The pivot pin of a clamp jaw must turn with the jaw and not slip out, whichever way up the arm stands. This piece ties the pin's top end to the jaw. The pin is 31.65 mm across, stands 9.5 mm above the jaw's upper plate and has a 5.5 mm chamfer at its end for a weld. A retaining ring holds its lower end, below the jaw's lower plate. The jaw plate has two M6 threads, 28.5 mm each side of the pin's centre along the jaw, and there it reaches at least 31 mm to one side of that line and 39 mm to the other. Friction in the bushes twists the pin with about 70 Nm. The drum's weight does not pass through this piece. 300 are wanted each year, for outdoor and indoor use.

This is a small torque link, so a flat plate is enough: 9.53 mm S355, laser-cut, as thick as the pin stands proud. The pin ends flush with its top, and the weld fills the pin's chamfer. The centre hole has 0.4 mm of play for that fit.

Two 6.6 mm holes take M6 screws into the jaw. Being 57 mm apart, they share 70 Nm as about 1.2 kN each, some 60 MPa on an M6 thread's section. About 9 mm of steel remains between the pin hole and each screw hole. The outline is 84 by 44 mm and tapers toward the screws, so it stays within the jaw plate's edges. With the two screws and the ring at the pin's lower end taken off, the head and pin lift out of the jaw together.

The part in FreeCAD (millimetres):

```python
"""Pin head."""

import FreeCAD as App
import Part
from FreeCAD import Vector

PLATE = 9.53
WELD_FIT = 0.4  # of a cut hole round what is welded into it
PIN_D = 31.65
HEAD_SCREW = 28.5

outline = [
    (24, -22), (42, -5), (42, 5), (24, 22),
    (-24, 22), (-42, 5), (-42, -5), (-24, -22),
]
points = [Vector(x, y, 0) for x, y in outline]
wire = Part.makePolygon(points + points[:1])
plate = Part.Face(wire).extrude(Vector(0, 0, PLATE))

holes = [Part.makeCylinder((PIN_D + WELD_FIT) / 2, PLATE)]
for x in (-HEAD_SCREW, HEAD_SCREW):
    holes.append(Part.makeCylinder(6.6 / 2, PLATE, Vector(x, 0, 0)))

result = plate.cut(holes)
Part.show(result)
```
